- Anchors the end of a moving cable conduit to a swinging plate on a handling arm, and passes its leads on into a softer sleeve.
- Datum: midpoint between two M5 threads, 20 mm apart, on a milled pad 20 mm wide and 38 long. The threads lie along the pad's length.
- The conduit must cross a window beside the pad. Its axis passes 48 mm from the datum, square to the line of the threads, and 16 mm below the pad's face. It is tilted 45 degrees to that face.
- Two fittings meet there, one from each side: an M25 male thread 12 mm long, and a gland with the matching female thread. They measure 32 and 30 mm across flats.
- A snagged conduit may pull with 100 N along its axis.
- Oil mist, constant small movement.
- Yearly need: 300.

The two fittings can clamp a thin wall between them, so the bracket needs only a plain hole and no thread. A strip of 2.5 mm S235, cut by laser and folded once, does the job.

The foot is 42 mm long; 20 mm of it lies on the pad and the rest reaches over the window. Its wing, 41 mm long, folds through 45 degrees into the window, which sets the conduit's tilt directly. The 25.5 mm hole lies 22 mm up the wing. The larger fitting is 37 mm across its corners, so the 38 mm width and the 19 mm left to the tip support it all round, and it stays clear of the bend.

The conduit leaves on the side that the pad faces, so a snag lifts the foot and bends it at the screws: 100 N with a lever of 45 mm gives 4.5 N m, or about 160 MPa in the 27 x 2.5 mm section that the two holes leave. That is two thirds of the yield strength, 235 MPa. Two 5.5 mm holes, 32 mm from the bend, take the M5 screws.

The model, in CadQuery:

```python
"""Conduit bracket. A foot and a wing that is folded up; the conduit's fitting and the sleeve's gland clamp the wing between them.

Drawn upside down, with the origin at the bend: the foot's face at z = 2.5 lies on the pad, and the brief's datum is on it at x = 32."""

import math
import cadquery as cq

CLEAR = {3: 3.4, 4: 4.5, 5: 5.5, 6: 6.6, 8: 9, 10: 11}


def polar(r, angle, at=(0, 0)):
    return at[0] + r * math.cos(math.radians(angle)), at[1] + r * math.sin(math.radians(angle))


SWIVEL_THREAD = 25
ANCHOR_SPOTS = [(0, -10), (0, 10)]
ANCHOR, ANCHOR_T, ANCHOR_BEND = (42, 38, 41), 2.5, 45  # the foot's length, the width, the wing's length
ANCHOR_HOLES = (32, 22)  # from the bend to the screws, and to the conduit

eye_x, eye_z = polar(ANCHOR_HOLES[1], 180 - ANCHOR_BEND, (0, ANCHOR_T))
normal_x, normal_z = polar(1, 90 - ANCHOR_BEND)
ANCHOR_EYE = cq.Plane(origin=(eye_x, 0, eye_z), xDir=(0, 1, 0), normal=(normal_x, 0, normal_z))  # on the wing's inner face
ANCHOR_BORE = SWIVEL_THREAD + 0.5

(foot, width, wing), t = ANCHOR, ANCHOR_T
tip = polar(wing, 180 - ANCHOR_BEND, (0, t))
heel = -t * math.tan(math.radians(ANCHOR_BEND / 2))

bracket = (
    cq.Workplane("XZ")
    .polyline([(foot, 0), (foot, t), (0, t), tip, polar(t, 270 - ANCHOR_BEND, tip), (heel, 0)])
    .close()
    .extrude(width / 2, both=True)
    .edges(cq.selectors.NearestToPointSelector((0, 0, t)))
    .fillet(t)
    .edges(cq.selectors.NearestToPointSelector((heel, 0, 0)))
    .fillet(2 * t)
)

screws = (
    cq.Workplane("XY", origin=(ANCHOR_HOLES[0], 0, 0))
    .pushPoints(ANCHOR_SPOTS)
    .circle(CLEAR[5] / 2)
    .extrude(1.5 * t, both=True)
)
bore = cq.Workplane(ANCHOR_EYE).circle(ANCHOR_BORE / 2).extrude(1.5 * t, both=True)

result = bracket.cut(screws).cut(bore)
```
